This strip runs along the foot of a floor robot's moving bumper, guides it and meets furniture first. Axes: x to the rear, y to the right, heights from the floor, in mm.
- The bumper shell sits on it at height 26, radius 175.2, over the front half only. Its screw holes are at (−169.2, ±20) and (−64, ±158).
- The robot's deck has its underside at 20, with pockets up to 21.5: x −20 to −5 from y ±161.2 outward, and y ±59 to ±69 forward of x −140. Its edge is at radius 170 and its top at 23.5, with notches that clear the heads of the shell's four screws. The robot's fixed rear wall begins at x 3.
- Two slots through the deck, x −147.55 to −141.45 and 3.4 wide at y ±64, guide 3 of travel and a slight sway. Over each is a light sensor with a gap 4 wide, heights 25 to 34.
- A rotating brush sweeps out 44° left of straight ahead, through an arch 42 wide at height 18 and 29 wide at 35.5.
- Stay 17 or more above the floor.
- 4 kg at 0.3 m/s; 200,000 a year.

Guide, stop and first contact can be one moulding. It is PC-ABS, tough enough for repeated 0.18 J knocks, from a simple two-plate mould with no slides.

The strip stands at radius 176.5, 1.3 mm outside the shell, so low furniture meets it first. It runs from height 19 to 26. At the brush it rises into a frame round the arch.

Four tabs, 2.2 mm thick, reach under the deck into its pockets and stop the bumper from lifting. From the two front tabs rise square pins of 3.1 mm. In slots 6.1 mm long they allow 3 mm of travel, and the 0.3 mm of side play lets the bumper sway when a flank is pushed. The pins continue up to 31.5 and work the light sensors themselves, with no levers. Four flat ears, 2 mm thick, take the screws to the shell.

CAD program (CadQuery, mm):

```python
"""Bumper strip."""

from math import atan2, cos, degrees, hypot, radians, sin
import cadquery as cq


def polar(radius, angle, centre=(0, 0)):
    return (centre[0] + radius * cos(radians(angle)), centre[1] + radius * sin(radians(angle)))


def both(*points):
    return [(x, side * y) for x, y in points for side in SIDES]


SIDES = -1, 1
WALL = 2
FINE_DRAFT = 0.6
CLEAR = 3
LIP_R = 176.5
SKIRT = 19
DECK = 23.5
TAB_TOP = 21.2
BUMPER_END = -1
STRIP_TOP = 26
NOTCH_ANGLE, NOTCH_TOP, NOTCH_WIDTHS, NOTCH_BAND = 224, 35.5, (42, 29), 4.5
STRIP_SCREWS, STRIP_PINS = both((-169.2, 20), (-64, 158)), both((-146, 64))
END_TAB = (-18, -9, 163.5)

NOTCH_PLANE = cq.Plane(
    origin=(*polar(160, NOTCH_ANGLE), 0),
    xDir=(*polar(1, NOTCH_ANGLE + 90), 0),
    normal=(*polar(1, NOTCH_ANGLE), 0),
)


def notch(grow):
    """The side brush's notch, seen along its radius."""
    (wide, narrow), top = NOTCH_WIDTHS, NOTCH_TOP + grow
    points = [
        (-wide / 2 - grow, SKIRT - 1),
        (wide / 2 + grow, SKIRT - 1),
        (narrow / 2 + 0.7 * grow, top),
        (-narrow / 2 - 0.7 * grow, top),
    ]
    profile = cq.Sketch().polygon([*points, points[0]]).vertices(">Y").fillet(3 + grow)
    return cq.Workplane(NOTCH_PLANE).placeSketch(profile).extrude(20)


top = NOTCH_TOP + NOTCH_BAND + 1
reach = (
    cq.Workplane("XY", origin=(-100, 0, SKIRT))
    .rect(200, 400)
    .extrude(STRIP_TOP - SKIRT)
    .union(notch(NOTCH_BAND - 0.1))
)
ends = (
    cq.Workplane("XZ")
    .polyline([
        (END_TAB[1], SKIRT),
        (BUMPER_END + 0.5, SKIRT + 3),
        (BUMPER_END, STRIP_TOP + 1),
        (10, STRIP_TOP + 1),
        (10, SKIRT - 1),
        (END_TAB[1], SKIRT - 1),
    ])
    .close()
    .extrude(200, both=True)
)
p = (
    cq.Workplane("XZ")
    .polyline([
        (LIP_R - 3.2, SKIRT),
        (LIP_R, SKIRT),
        (LIP_R - 0.1, STRIP_TOP),
        (LIP_R - 0.9, top),
        (LIP_R - 3, top),
    ])
    .close()
    .revolve(360, (0, 0, 0), (0, 1, 0))
    .intersect(reach)
    .cut(notch(0))
    .cut(ends)
)

# screw lugs, stretched outward into the strip
for x, y in STRIP_SCREWS:
    inner, outer, angle = hypot(x, y), LIP_R - 3.8, degrees(atan2(y, x))
    p = p.union(
        cq.Workplane("XY", origin=(*polar((inner + outer) / 2, angle), STRIP_TOP - WALL))
        .slot2D(outer - inner + 2 * 3.1, 2 * 3.1, angle)
        .extrude(WALL)
    )
p = p.cut(
    cq.Workplane("XY", origin=(0, 0, STRIP_TOP - WALL))
    .pushPoints(STRIP_SCREWS)
    .circle(CLEAR / 2)
    .extrude(WALL)
)

# four tabs under the deck hold it down; the front ones' pins run in the deck's slots and dip into the bump sensors
x0, x1, y0 = END_TAB
end_tabs = (
    cq.Workplane("XY", origin=(0, 0, SKIRT))
    .pushPoints(both(((x0 + x1) / 2, (y0 + 180) / 2)))
    .rect(x1 - x0, 180 - y0)
    .extrude(TAB_TOP - SKIRT)
)
pin_tabs = (
    cq.Workplane("XY", origin=(0, 0, SKIRT))
    .pushPoints([((x + 2.5 - 170) / 2, y) for x, y in STRIP_PINS])
    .rect(STRIP_PINS[0][0] + 2.5 + 170, 8)
    .extrude(TAB_TOP - SKIRT)
)
within = cq.Workplane("XY", origin=(0, 0, SKIRT)).circle(LIP_R - 1).extrude(TAB_TOP - SKIRT)
pins = (
    cq.Workplane("XY", origin=(0, 0, TAB_TOP))
    .pushPoints(STRIP_PINS)
    .rect(3.1, 3.1)
    .extrude(DECK + 8 - TAB_TOP, taper=FINE_DRAFT)
)
p = p.union(end_tabs.intersect(within)).union(pin_tabs.intersect(within)).union(pins)

result = p
```
